On a robot's deck stands a housing over its lift mechanism. Your part is the wall all round; the roof is a separate sheet, welded on.

Coordinates from the robot's middle and the floor, x forward. The deck's top is at z = 321, with an opening from x = -164 to 253 and y = ±194. M4 screws come up through the deck at x = -140, 35 and 210, y = ±203. The roof covers x = -175 to 275 and y = ±215, with 35 mm front corners. Its underside is at z = 380, stepping down to 362 behind x = -60. A hatch starts at x = -177.

The motor inside needs air through the front and both sides; guards go behind these openings, the front one held by M4 screws at y = ±172, z = 331. Expect a 250 N push. 120 a year.

I make the wall as one band of 2 mm DC01, so there is a single butt weld, at the rear where it shows least. The rear corners are tight folds with a 2 mm inner radius. The front ones are rolled to 35 mm outside, which closes the band.

The upper edge follows the roof's underside: 59 mm above the deck in front, 41 mm behind the step. Along each side a foot, 385 mm long and 20 mm wide, is folded inward. It covers the deck's rim almost to the opening and has three 5.4 mm holes for clinch nuts, so the screws from below need no one inside. Small notches free the foot's ends from the wall, and it stops 10 mm before the rolled corners, which could not be rolled with a foot on them.

For air, each side has a slot of 76 by 14 mm, and the front has two, 140 by 24 and 52 by 16 mm. Two 4.5 mm holes hold the front guard.

CAD program (CadQuery, mm):

```python
"""Housing wall. One band, butt-welded at the rear."""

import math

import cadquery as cq

LENGTH = 800
WIDTH = 660
SEAM = 1
SHEET, BEND_R, FLANGE = 2, 2, 20
DECK_Z = 309
DECK_T = 12
HOUSING_REAR, HOUSING_STEP, HOUSING_FRONT, HOUSING_Y, HOUSING_R = -175, -62, 275, 215, 35
HOUSING_LOW, HOUSING_TOP = 364, 382
SIDE_VENT, FRONT_VENTS = (53, 369, 76, 14), [(0, 342, 140, 24), (107, 344, 52, 16)]  # along, height, length, width
GRILLE_SCREW = (172, 331)  # y, z
DECK_TOP = DECK_Z + DECK_T
CLEAR = {3: 3.4, 4: 4.5, 5: 5.5, 6: 6.6, 8: 9, 10: 11, 12: 13.5}
CLINCH_HOLE = 5.4
SIDES = (1, -1)


def both(spots):
    """The spots on the left side, then their mirror images on the right."""
    return [(x, s * y) for s in SIDES for x, y in spots]


GRILLE_SCREWS = [(s * GRILLE_SCREW[0], GRILLE_SCREW[1]) for s in SIDES]
HOUSING_SCREWS = both([(x, HOUSING_Y - 12) for x in (-140, 35, 210)])
BEND_TOP = BEND_R + SHEET

low, rear, front = DECK_TOP + BEND_TOP, HOUSING_REAR + 20, HOUSING_FRONT - HOUSING_R - 10
step, shelf, top = HOUSING_STEP + SHEET, HOUSING_LOW - SHEET, HOUSING_TOP - SHEET

# the band, open at top and bottom, with its seam at the rear
wall = (
    cq.Workplane("XY", origin=((HOUSING_REAR + HOUSING_FRONT) / 2, 0, DECK_TOP))
    .rect(HOUSING_FRONT - HOUSING_REAR, 2 * HOUSING_Y)
    .extrude(top - DECK_TOP)
    .edges("|Z and <X").fillet(BEND_TOP)
    .edges("|Z and >X").fillet(HOUSING_R)
    .faces("|Z").shell(-SHEET)
)
seam = cq.Workplane("XY", origin=(HOUSING_REAR, 0, DECK_TOP)).rect(4 * SHEET, SEAM / 2).extrude(HOUSING_TOP - DECK_TOP)
wall = wall.cut(seam)

# the step in the upper edge
above = (
    cq.Workplane("XZ")
    .moveTo(HOUSING_REAR - 1, shelf)
    .lineTo(step - BEND_TOP, shelf)
    .tangentArcPoint((step, shelf + BEND_TOP), relative=False)
    .lineTo(step, top - BEND_R)
    .tangentArcPoint((step + BEND_R, top), relative=False)
    .lineTo(step + BEND_R, top + 1)
    .lineTo(HOUSING_REAR - 1, top + 1)
    .close()
    .extrude(WIDTH, both=True)
)
wall = wall.cut(above)

# room for the feet, with bend reliefs at their ends
below = (
    cq.Workplane("XZ")
    .polyline([
        (rear - SHEET, DECK_TOP - 1), (rear - SHEET, low + SHEET), (rear, low + SHEET), (rear, low),
        (front, low), (front, low + SHEET), (front + SHEET, low + SHEET), (front + SHEET, DECK_TOP - 1),
    ])
    .close()
    .extrude(WIDTH, both=True)
)
wall = wall.cut(below)

# a flange folded in at the lower edge of each side
bend_y, mid = HOUSING_Y - BEND_TOP, BEND_R * math.sqrt(0.5)
foot = (
    cq.Workplane("YZ", origin=(rear, 0, 0))
    .moveTo(HOUSING_Y - FLANGE, DECK_TOP)
    .lineTo(bend_y, DECK_TOP)
    .tangentArcPoint((HOUSING_Y, low), relative=False)
    .lineTo(HOUSING_Y - SHEET, low)
    .threePointArc((bend_y + mid, low - mid), (bend_y, DECK_TOP + SHEET))
    .lineTo(HOUSING_Y - FLANGE, DECK_TOP + SHEET)
    .close()
    .extrude(front - rear)
)
wall = wall.union(foot).union(foot.mirror("XZ"))
wall = wall.cut(
    cq.Workplane("XY", origin=(0, 0, DECK_TOP)).pushPoints(HOUSING_SCREWS).circle(CLINCH_HOLE / 2).extrude(BEND_TOP)
)

# vents
wall = wall.cut(
    cq.Workplane("XZ").center(*SIDE_VENT[:2]).rect(*SIDE_VENT[2:]).extrude(WIDTH, both=True).edges("|Y").fillet(5)
)
for y, z, length, width in FRONT_VENTS:
    wall = wall.cut(cq.Workplane("YZ").center(y, z).rect(length, width).extrude(LENGTH).edges("|X").fillet(5))
wall = wall.cut(
    cq.Workplane("YZ", origin=(HOUSING_FRONT, 0, 0)).pushPoints(GRILLE_SCREWS).circle(CLEAR[4] / 2).extrude(-5)
)

result = wall
```
